Between a vertical tool shaft and a glue valve sits this adjustable link, which must let the valve lean 15 to 25 degrees to the left, or about 15 to the right, without moving the needle's tip. The tip lies on the shaft's axis and is the datum. The shaft's clamp offers a flat upright face 26 mm wide, with two M4 threads 145 mm from the tip, 3.2 degrees either side of vertical. The valve hangs on a flat bar 26 mm wide in the same plane, with four 3.4 mm holes at radii of 138 and 152 mm, 3 degrees either side of its centre line. A collision can push the tip sideways with 125 N, from any side, since the shaft turns; 300 are made a year.

If the tip is to stay put, the valve must swing about it, so the whole piece is an arc struck from the tip. It is milled from 6061-T6, 10 mm thick and 20 mm wide, and anodised.

A 5.03 mm slot at 145 mm radius rides on two 5 mm dowels in the clamp and sets the lean to the left from 12 to 28 degrees. A sideways push at the tip passes through the slot's own centre, so it has no lever to slide the arc along the slot.

On the clamp's two M4 screws alone, the tip would not stay put. A 4.5 mm slot is 0.5 mm wider than the screws, which stand only 16 mm apart, so the arc could rock on them and carry the tip 4.5 mm to either side while the lean is set. A collision could do the same: 125 N at 145 mm is 18 N m, or 1.1 kN across the slot at each screw, more than friction surely holds. On the dowels, the slot's play leaves about 0.3 mm at the tip. Its 5.03 mm is the width after anodising.

The clamp's designer is asked for the dowels, 5 x 16 mm, pressed in 8 mm deep in the places of the two M4 threads, and for one M4 thread midway between them, 145 mm from the tip. Its screw, M4 x 16, stands 0.5 mm clear of the slot's sides. Its head must be flanged, since a plain one would rest on only 1 mm of the arc at either side and sink in. A push square to the arc's face pulls on it with about 1.8 kN (18 N m over the 10 mm to the arc's edge), under half of its proof load.

The valve's bar screws to M3 threads in two rows, at 138 and 152 mm. Two pairs toward each end, 6 degrees apart, let the bar hang on either side of the clamp, which covers the lean to the right. There are none between, where they would weaken the strips that join the bar to the clamp. The rows leave about 3 mm of metal to the slot. The arc's corners are rounded to 3 mm.

The thickness comes from a push square to the arc's face. It twists the arc with the same 18 N m, and at 25 degrees of lean only the two strips beside the slot, 7.5 x 10 mm each, join the bar to the clamp. They see about 72 MPa in shear, half the yield of 6061-T6. In an arc 6 mm thick they would see about 150 MPa, which is the yield.

The model, in CadQuery:

```python
"""Arc. Its slot sets the valve's lean to the left from 12 to 28 degrees about the tip; the rows of holes take the valve's bar on either side of the clamp.

The origin is level with the tip and 18 mm behind it, in the plane of the clamp's face."""

import math
import cadquery as cq

BOTH = (-1, 1)
PIN_D, SLIP = 5, 0.03  # the clamp's dowels, a slip fit in the slot once it is anodised
LEAN = 16
ARC_R, ARC_W, ARC_T, ARC_SPAN, ARC_SLOT, ARC_ROWS, ARC_STEP, ARC_HOLES = 145, 20, 10, (-22, 19.5), (-9.5, 15.5), 7, 6, (0, 1, 5, 6)  # no holes in the middle, where the strips beside the slot take the twist


def polar(r, angle):
    """A point at r from the origin, turned by angle from the second axis toward the first."""
    return r * math.sin(math.radians(angle)), r * math.cos(math.radians(angle))


inner, outer = ARC_R - ARC_W / 2, ARC_R + ARC_W / 2
p = (
    cq.Workplane("XZ")
    .moveTo(*polar(outer, ARC_SPAN[0]))
    .threePointArc(polar(outer, 0), polar(outer, ARC_SPAN[1]))
    .lineTo(*polar(inner, ARC_SPAN[1]))
    .threePointArc(polar(inner, 0), polar(inner, ARC_SPAN[0]))
    .close()
    .extrude(-ARC_T)
    .edges("|Y")
    .fillet(3)
)

slot_inner, slot_outer = ARC_R - (PIN_D + SLIP) / 2, ARC_R + (PIN_D + SLIP) / 2
slot = (
    cq.Workplane("XZ")
    .moveTo(*polar(slot_outer, ARC_SLOT[0]))
    .threePointArc(polar(slot_outer, 0), polar(slot_outer, ARC_SLOT[1]))
    .tangentArcPoint(polar(slot_inner, ARC_SLOT[1]), relative=False)
    .threePointArc(polar(slot_inner, 0), polar(slot_inner, ARC_SLOT[0]))
    .tangentArcPoint(polar(slot_outer, ARC_SLOT[0]), relative=False)
    .close()
    .extrude(-ARC_T)
)

holes = [polar(ARC_R + s * ARC_ROWS, (k - 0.5) * ARC_STEP - LEAN) for s in BOTH for k in ARC_HOLES]
threads = cq.Workplane("XZ").pushPoints(holes).circle(3 / 2).extrude(-ARC_T)

result = p.cut(slot).cut(threads)
```
